- Task: the axle of a small roller under a toy's foot; it turns together with the roller.
- Datum: middle of the roller's tyre; distances run along the axle.
- Roller: acetal, from −3 to +6 mm, bore 1.96 mm. Its + end has a recess 3.2 mm across and 0.8 mm deep.
- Bearings: two plastic ribs, from −4.4 to −3.4 and from 6.4 to 7.4 mm. Each is split through the 2.2 mm bore, so that the roller is laid in with its axle.
- The roller must not creep along the axle or slip on it.
- Load: 28 N at the tyre when a child leans on the toy.
- Floor dust, no lubrication.
- 800,000 a year.

Because the bearings open, the axle can be fixed in the roller beforehand. I head it from 2 mm C10C wire, 13 mm long, so both ends reach 0.6 mm past their ribs.

A collar of 3 × 0.8 mm stops it at the right depth as it is pressed in from the + end. The collar sinks into the recess, level with the roller's face, so it can't rub on the rib. A press of 0.04 mm and a knurl keep roller and axle together. Both ends are bevelled 0.3 mm.

The nearer rib carries 28 × 6.9/10.8 = 18 N on 2 × 1 mm, which is 9 MPa on the plastic. The steel itself sees little, since the roller stiffens it almost up to the ribs.

CAD program (build123d, mm):

```python
"""Roller axle. Its knurl bites into the roller, and its collar stops it there. The knurl, from z = -3 to 3, is not drawn.
The origin is the middle of the axle's length, 1.5 mm from the tyre's middle toward the + end."""

import math
from build123d import *

ARC = "on an arc"
rod_point = 0.3
tyre_wide = 6
ratchet_wide = 3
axle_d = 2
axle_long = 13
axle_collar = (3, 0.8)


def spot(axes, *values):
    """The point whose coordinates are given in the order of axes, such as "zxy"."""
    return Vector(*(values[axes.index(a)] for a in "xyz"))


def outline(points, axes, level, grow=0.0):
    """A closed wire through points (u, v) at a level, moved out by grow. A point with a third entry lies on a curve between corners, which is an arc if the entry is ARC; the others are corners."""
    flat = [complex(*p[:2]) for p in points]
    turn = math.copysign(1, sum((a.conjugate() * b).imag for a, b in zip(flat, flat[1:] + flat[:1])))
    spots = []
    for a, b, c in zip(flat[-1:] + flat, flat, flat[1:] + flat[:1]):
        one, two = (-1j * turn * d / abs(d) for d in (b - a, c - b))
        b += grow * (one + two) / max(1 + (one.conjugate() * two).real, 0.3)
        spots.append(spot(axes, b.real, b.imag, level))
    corners = [k for k, p in enumerate(points) if len(p) == 2]
    if not corners:
        return Wire([Edge.make_spline(spots, periodic=True)])
    runs = [((spots * 2)[a : b + 1], (points * 2)[a + 1][-1]) for a, b in zip(corners, corners[1:] + [corners[0] + len(spots)])]
    return Wire([Edge.make_line(*run) if len(run) == 2 else Edge.make_three_point_arc(*run) if kind == ARC else Edge.make_spline(run) for run, kind in runs])


def revolved(points):
    """A closed profile of points (radius, height) turned about z, as a feature of the piece that is being built."""
    add(Solid.revolve(Face(outline(points, "xzy", 0)), 360, Axis.Z))


def pointed(d, z):
    """The end of a rod's profile, from the axis outward."""
    return [(0, z), (d / 2 - rod_point, z), (d / 2, z - math.copysign(rod_point, z))]


def rod_profile(d, long, collar=None, top=0.0):
    """Pointed at both ends; a collar (diameter, height) lies under top."""
    ring = [(d / 2, top - collar[1]), (collar[0] / 2, top - collar[1]), (collar[0] / 2, top), (d / 2, top)] if collar else []
    return [*pointed(d, -long / 2), *ring, *pointed(d, long / 2)[::-1]]


axle_profile = rod_profile(axle_d, axle_long, axle_collar, (tyre_wide + ratchet_wide) / 2)

with BuildPart() as axle:
    revolved(axle_profile)

result = axle.part
```
